- Coloured front of a pallet shuttle's end wall. It hides the ends of the screws that hold devices behind the wall and leaves those devices free.
- Datum: the cart's centre line, x to the right as one faces the wall; z up from the rails' underside.
- Wall: flat, z from 22 to 170; corner blocks stand forward beyond x = ±372.
- M4 threads in the wall at x = ±55 and ±312, z = 37 and 142.
- Four lamps with 29 mm bezels at x = 98, 158, 218 and 278, z = 120.
- Switch with a 29 mm bezel at x = 0, z = 42.
- Windows: 40 by 27 mm at z = 93; 56 by 25 mm at z = 147.
- Screw ends to hide: x = ±32, z = 93 and x = ±45, z = 130.
- Rubber bumpers on M8 studs at x = ±287, z = 42.
- People touch it; no load.
- 600 a year.

Nothing loads this panel, so 2 mm aluminium is enough. It doesn't rust where the paint gets chipped, and it weighs under 0.4 kg. It is laser cut flat, 726 by 127 mm, which leaves 9 mm to each corner block.

The lamps share one slot 40 mm high, which clears their bezels by 5.5 mm. The switch and the upper window sit in notches 79 mm wide in the lower and upper edges. The upper notch ends at x = ±39.5, so the screw ends at ±45 stay covered. The opening for the lower window, 50 by 35 mm, likewise stops short of those at ±32.

Eight M4 screws hold it, and the bumpers clamp it as well. The corners are scalloped, and there is a 78 mm round opening at x = −108. Hands meet the front edges, so these are broken by 0.3 mm before powder coating.

The part in CadQuery (millimetres):

```python
"""Fascia, drawn lying flat: y is the height above the rails' underside, and z runs outward from the wall's face."""

import cadquery as cq

SKIN = 2
CLEAR = {3: 3.4, 4: 4.5, 6: 6.6, 8: 9, 10: 11}
FASCIA_W, FASCIA_H, FASCIA_Z, SCALLOP_R = 726, 127, 89.5, 43
NOTCH, NOTCH_R = (79, 31), 11
DISC_D, DISC_X = 78, -108
LAMP_XS, LAMP_Z, LAMP_SLOT = [98 + 60 * k for k in range(4)], 120, 40
DISPLAY_Z = 93
DISPLAY_OPENING = (50, 35)
WINDOW_R = 2
FASCIA_SCREWS = [(x, z) for x in (-312, -55, 55, 312) for z in (37, 142)]
BUMPERS = [(x, 42) for x in (-287, 287)]


def make_fascia():
    notches = (
        cq.Workplane("XY")
        .pushPoints([(0, FASCIA_Z - FASCIA_H / 2), (0, FASCIA_Z + FASCIA_H / 2)])
        .rect(NOTCH[0], 2 * NOTCH[1])
        .extrude(SKIN)
        .edges("|Z")
        .fillet(NOTCH_R)
    )
    window = (
        cq.Workplane("XY")
        .center(0, DISPLAY_Z)
        .rect(*DISPLAY_OPENING)
        .extrude(SKIN)
        .edges("|Z")
        .fillet(WINDOW_R)
    )
    return (
        cq.Workplane("XY", origin=(0, FASCIA_Z, 0))
        .rect(FASCIA_W, FASCIA_H)
        .extrude(SKIN)
        .rarray(FASCIA_W, FASCIA_H, 2, 2)
        .circle(SCALLOP_R)
        .cutBlind(SKIN)
        .cut(notches)
        .cut(window)
        .copyWorkplane(cq.Workplane("XY"))
        .pushPoints([((LAMP_XS[0] + LAMP_XS[-1]) / 2, LAMP_Z)])
        .slot2D(LAMP_XS[-1] - LAMP_XS[0] + LAMP_SLOT, LAMP_SLOT)
        .cutBlind(SKIN)
        .pushPoints([(DISC_X, FASCIA_Z)])
        .circle(DISC_D / 2)
        .cutBlind(SKIN)
        .pushPoints(FASCIA_SCREWS)
        .circle(CLEAR[4] / 2)
        .cutBlind(SKIN)
        .pushPoints(BUMPERS)
        .circle(CLEAR[8] / 2)
        .cutBlind(SKIN)
    )


result = make_fascia()
```
